A pair of 8 x 19 x 6 angular contact bearings sits in a motor housing with its last outer ring 0.3 mm proud of the floor, and something has to hold the pair in. That ring offers a flat face only between 16.5 and 18.4 mm diameter, and the inner ring, 11.5 mm across, turns at 4,000 rpm. The housing has four M2.5 threads on a 25 mm circle, in a round recess of 32.5 mm, and the motor's coils begin 4.7 mm behind the ring's face. Thrust is 180 N at stall and about 500 N for an instant when the slider overruns; 6,000 a year.

A flat ring does this, so it is pierced and blanked from 2 mm S355 strip, tumbled and zinc plated. The bore of 15.5 mm covers the whole flat face of the outer ring and stays 2 mm clear of the inner one all round. The outside is 32 mm, a loose fit in the recess. With button heads of 1.4 mm on top the stack is 3.4 mm, which leaves 1.3 mm to the coils.

The plate touches the ring and not the housing, so the screws bend it. At 0.18 N m each M2.5 screw pulls about 360 N (torque over 0.2 d), or 1.4 kN for four, well above the 500 N of an overrun. I estimate that it begins to dish for good near 0.25 N m, still to be tested, so the torque has to be controlled and the screws locked.

The part in CadQuery (millimetres):

```python
"""Bearing plate."""

import math
import cadquery as cq

CLEAR = {2: 2.2, 2.5: 2.7, 3: 3.4}
PLATE_D = 32
PLATE_BORE = 15.5
PLATE_T = 2
PLATE_PCD = 25
PLATE_SCREWS = [(PLATE_PCD / 2 * math.cos(math.radians(a)), PLATE_PCD / 2 * math.sin(math.radians(a))) for a in (45, 135, 225, 315)]

plate = (
    cq.Workplane("XY")
    .circle(PLATE_D / 2)
    .circle(PLATE_BORE / 2)
    .pushPoints(PLATE_SCREWS)
    .circle(CLEAR[2.5] / 2)
    .extrude(PLATE_T)
)

result = plate
```
